- Clamps a porcelain post from behind and carries the steel mounting bar of an outdoor fuse.
- Datum: the post's axis at the clamp's mid-height.
- The post is 60 mm across, ±3%. A groove in it takes away the surface within 6 mm above and below mid-height. Sheds leave 35 mm of plain core.
- A U-bolt comes round from the front. Its two 8 mm legs are 68 mm apart and end 66 mm behind the axis. Each M8 nut with its washers needs 10 mm and pulls 2.5 kN.
- A bar 40 mm wide and 6 mm thick is welded to the rear, between the nuts.
- Rain and road salt; earthed.
- 20,000 a year.

The nuts pull at 34 mm on either side of the post, so the middle sees 2,500 × 34 = 85,000 Nmm. A flat 3 mm strip 28 mm high has a section modulus of 42 mm³ and would fold. Bent into a channel with 24 mm legs, the same sheet has about 550 mm³ even where it is notched: 155 MPa, within S235.

The legs do a second job. They touch the post 11 to 14 mm above and below the middle, clear of its groove. Their notch has a 31.5 mm radius, so a post fired 3% large still seats.

The back face lies 50 mm behind the axis. This leaves 16 mm of bolt for the nut and washers, and a flat face for the weld. Holes of 9 mm pass the U-bolt.

Piercing, notching and folding suit a progressive die. The 3 mm inside bend radius equals the thickness. Zinc goes on by hot dip after welding.

The part in OpenSCAD (millimetres):

```openscad
// Saddle.

$fn = 96;

CORE_R = 30;
SADDLE_L = 86;
SADDLE_H = 28;
SADDLE_T = 3;
SADDLE_R = 3;
SADDLE_BACK = 50;
SADDLE_LEG = 24;
U_R = 34;
M8_HOLE = 9;
NOTCH_R = 31.5;

eps = 0.01;

// The edge view of the bent sheet: a channel, open towards +x.
module strip() {
    bend = SADDLE_R + SADDLE_T;

    // Spans the bend centres and runs on past the toes.
    module core()
        translate([bend - SADDLE_BACK, bend - SADDLE_H / 2])
            square([SADDLE_LEG, SADDLE_H - 2 * bend]);

    intersection() {
        difference() {
            offset(r = bend) core();
            offset(r = SADDLE_R) core();
        }
        translate([-SADDLE_BACK, -SADDLE_H / 2])
            square([SADDLE_LEG, SADDLE_H]);
    }
}

difference() {
    rotate([90, 0, 0])
        linear_extrude(height = SADDLE_L, center = true)
            strip();

    // Notch in the toes
    translate([NOTCH_R - CORE_R, 0, 0])
        cylinder(h = 2 * SADDLE_H, r = NOTCH_R, center = true, $fn = 192);

    // Bolt holes through the back
    for (y = [-U_R, U_R])
        translate([-SADDLE_BACK - eps, y, 0])
            rotate([0, 90, 0])
                cylinder(h = SADDLE_T + 2 * eps, r = M8_HOLE / 2);
}
```
